Background: the front half of a round robot vacuum is a hard plastic bumper, which touches furniture many times a day. This part must be what touches first, so that neither is scratched.

Requirements, from the robot's centre on the floor:
- It sits on the bumper's lower wall, a slight cone with a radius of 174.5 mm at 28 mm height and 175 mm at 54.9 mm. It must stay between those heights.
- The wall above reaches a radius of 175 mm.
- The bumper ends 88 degrees to each side of the nose.
- It is stuck to that wall with primer and acrylic tape, whose thickness the model leaves out.
- It may add no more than 3 mm to the radius.
- It must survive rubbing along skirting boards without peeling at its ends.
- We have no two-colour press. 60,000 a year.

A soft face on a hard bumper would normally be a two-colour job. Without that press it becomes a piece of its own, injection moulded in TPE and parted along its middle.

It is moulded to the curve, with a back that follows the wall's cone, so it lies flat without being bent and has no spring of its own to pull the ends loose. It is 1.8 mm thick and stands 1.65 mm beyond the wall above, so flat furniture meets rubber before plastic.

The strip is 9 mm high, centred 47 mm above the floor. A strip that runs 79 degrees to each side is too short: it reaches only 173.2 mm sideways, so a wall exactly alongside the robot still touches the bare plastic, 1.8 mm before the rubber. This one therefore runs 86.5 degrees to each side. It reaches 176.2 mm sideways, so it leads the plastic there by 1.2 mm, and still stops short of the bumper's ends. But the strip's very end is then what rubs along that wall, so whether the tape holds it there is still open: before the mould is cut, a cast sample of that length must be stuck on a bumper and rubbed along a skirting board, forward and back. The ends are half round, and the outer edges have a radius of 1.1 mm, so there is no square corner for a skirting board to catch and lift.

The model, in build123d:

```python
"""Bumper strip. Soft rubbing strip on the skirt."""

from math import cos, hypot, radians, sin
from build123d import *

DRAFT = 0.6
BODY_R = 175
BUMPER_SEAM = 55.5
BUMPER_Z = 27.2
STRIP_Z, STRIP_H, STRIP_T, STRIP_END = 47, 9, 1.8, 85  # the half-round ends run on from there to 86.5 degrees


def polar(r, bearing):
    return r * sin(radians(bearing)), r * cos(radians(bearing))


def radial(bearing):
    """Turns what stands at the nose round to that bearing."""
    return Rot(0, 0, -bearing)


def poly(points, r=0):
    with BuildSketch() as s:
        Polygon(*points, align=None)
        if r:
            fillet(s.vertices(), r)
    return s.sketch


def discs(d, places=((0, 0),)):
    with BuildSketch() as s:
        with Locations(*places):
            Circle(d / 2)
    return s.sketch


def prism(sketch, z0, z1, draft=DRAFT, on=Plane.XY):
    """The sketch extruded from z0 to z1. Its walls lean in toward z1 by the draft, or out if that is negative."""
    solids = []
    for face in sketch.faces():
        solid = Solid.extrude(Pos(0, 0, z0) * face, (0, 0, z1 - z0))
        if draft:
            walls = [f for f in solid.faces() if abs(f.normal_at().Z) < 0.5]
            solid = solid.draft(walls, Plane((0, 0, z0), z_dir=(0, 0, z1 - z0)), draft)
        solids.append(on.location * solid)
    return Part(solids)


def turned(section):
    """A section in (radius, z), or its corners, revolved about z."""
    with BuildPart() as p:
        revolve(Plane.XZ * (poly(section) if isinstance(section, list) else section), Axis.Z)
    return p.part


SKIRT_R = BODY_R - 0.5

skirt = lambda z, out=0: (SKIRT_R + (BODY_R - SKIRT_R) * (z - BUMPER_Z - 0.8) / (BUMPER_SEAM - BUMPER_Z - 1.4) + out, z)
low, high = STRIP_Z - STRIP_H / 2, STRIP_Z + STRIP_H / 2
with BuildPart() as p:
    add(turned([skirt(low - 2), skirt(low - 2, STRIP_T), skirt(high + 2, STRIP_T), skirt(high + 2)]))
    fan = prism(poly([(0, 0), polar(300, STRIP_END), (0, 500), polar(300, -STRIP_END)]), low, high, 0)
    tip = prism(discs(STRIP_H, [(0, STRIP_Z)]), -160, -190, 0, Plane.XZ)
    add(fan + radial(STRIP_END) * tip + radial(-STRIP_END) * tip, mode=Mode.INTERSECT)
    fillet([e for e in p.edges() if min(hypot(v.X, v.Y) for v in e.vertices()) > skirt(low, STRIP_T - 0.3)[0]], 1.1)

result = p.part
```
